Each of a racing quadcopter's four arms carries a motor, measured here along the arm from the aircraft's centre. The motor sits at 142 mm on four M3 screws at 45 degrees to the arm, two on a 16 mm circle and two on a 19 mm one, and needs an 8 mm shaft relief. Two plates clamp the root out to 44.5 mm, with M3 bolts at 39 mm, 6 mm each side of the axis, and 3 mm dowels at 12 and 33 mm. An M3 screw passes 21.5 mm out, 1.9 mm to one side. The next arms meet this one on lines at 50.1 degrees on that side and 39.9 on the other; the hand alternates. Skin screws (M3) pass at 53 and 169.5 mm, board screws (M2) at 61.5 and 122.5 mm. The covers close at 176 mm. It takes 17 N of thrust, a 100 N knock at its end without staying bent, and 5 W of heat from a circuit board. Any arm must fit any aircraft; 2,400 a year.

The knock decides the section. I rout the arm from 5 mm 7075-T6 plate, along the grain, and taper it with the bending moment: 24 mm wide in the clamp, 14 mm at 58 mm out and 10 mm at 128 mm, widening again to 24 mm under the motor. At the inner board screw 11.6 mm of width is left, so 100 N x 113.5 mm / 48.3 mm³ gives 235 MPa. 6061-T6, which yields near 275, would leave little in hand.

The root is mitred to both neighbours with 0.1 mm taken off each face. Every hole goes straight through, so the same piece turned over serves the other hand.

The outer dowel has a 3.02 mm reamed hole. The inner one has a 3.6 x 3.05 mm slot along the arm, which takes up differences in pitch between plates. Four short radial slots accept either motor circle. Aluminium also spreads the board's heat.

The model, in CadQuery:

```python
"""Arm. One shape for all four; two are turned over."""

from math import atan2, degrees, hypot, radians, sin, tan
import cadquery as cq

MOTOR_X, MOTOR_Y = 109, 91
REACH = hypot(MOTOR_X, MOTOR_Y)
SWEEP = degrees(atan2(MOTOR_Y, MOTOR_X))
ARM_T = 5
M3_CLEAR = 3.2
M2_CLEAR = 2.2
TIP_SCREW = 169.5
ROOT_SCREW = 53
ARM_HALF, ARM_ROOT, ARM_GAP = 12, 7, 0.1
ARM_TAPER = ((45.5, ARM_HALF), (58, 7), (128, 5), (135, 12), (149, 12), (156, 5), (175, 5))
ARM_BOLT = (39, 6)
DOWELS_ALONG = (12, 33)
DOWEL_SLIP = 3.02
DOWEL_SLOT = (3.6, 3.05)  # the inner dowel stands in a slot along the arm, so that any arm goes onto any plate
MOTOR_HOLES, SHAFT_RELIEF = (16, 19), 8  # the standard 16 x 19 mm M3 motor pattern
STACK = 30.5
PLATE_R = 3
ARM_BOARD_SCREWS = (61.5, 122.5)
SIDES = (1, -1)


def on_arm(angle, along, across, z=0):
    return (cq.Location((0, 0, 0), (0, 0, 1), angle) * cq.Location((along, across, z))).toTuple()[0]


def arm_blank():
    """Along +x from the aircraft's middle. It tapers with its bending moment, and each face of the mitred root stands 0.1 mm back from the line where the next arm meets it."""
    mitre = lambda angle, along=None, across=None: (along, along * tan(radians(angle))) if along else (across / tan(radians(angle)), across)
    back = lambda p, angle: (p[0] + ARM_GAP / sin(radians(abs(angle))), p[1])
    root = [back(mitre(a, **given), a) for a, given in ((-SWEEP, dict(across=-ARM_HALF)), (-SWEEP, dict(along=ARM_ROOT)), (90 - SWEEP, dict(along=ARM_ROOT)), (90 - SWEEP, dict(across=ARM_HALF)))]
    outline = [*root, *ARM_TAPER, *((u, -v) for u, v in ARM_TAPER[::-1])]
    motor = cq.Workplane("XY", origin=(REACH, 0, 0))
    return (
        cq.Workplane("XY")
        .polyline(outline)
        .close()
        .extrude(ARM_T)
        .edges("|Z")
        .fillet(PLATE_R)
        .cut(
            motor.polarArray(sum(MOTOR_HOLES) / 4, 45, 360, 4)
            .slot2D((MOTOR_HOLES[1] - MOTOR_HOLES[0]) / 2 + M3_CLEAR, M3_CLEAR)
            .extrude(ARM_T)
        )
        .cut(motor.circle(SHAFT_RELIEF / 2).extrude(ARM_T))
    )


ARM_M3_HOLES = [on_arm(-SWEEP, STACK / 2, STACK / 2)[:2], *((ARM_BOLT[0], side * ARM_BOLT[1]) for side in SIDES), (ROOT_SCREW, 0), (TIP_SCREW, 0)]
ARM_M2_HOLES, ARM_DOWELS = ([(along, 0) for along in places] for places in (ARM_BOARD_SCREWS, DOWELS_ALONG[1:]))


def dowel_slot():
    return cq.Workplane("XY").center(DOWELS_ALONG[0], 0).slot2D(*DOWEL_SLOT).extrude(ARM_T)


result = (
    arm_blank()
    .faces(">Z")
    .workplane(origin=(0, 0, 0))
    .pushPoints(ARM_M3_HOLES)
    .hole(M3_CLEAR)
    .pushPoints(ARM_M2_HOLES)
    .hole(M2_CLEAR)
    .pushPoints(ARM_DOWELS)
    .hole(DOWEL_SLIP)
    .cut(dowel_slot())
)
```
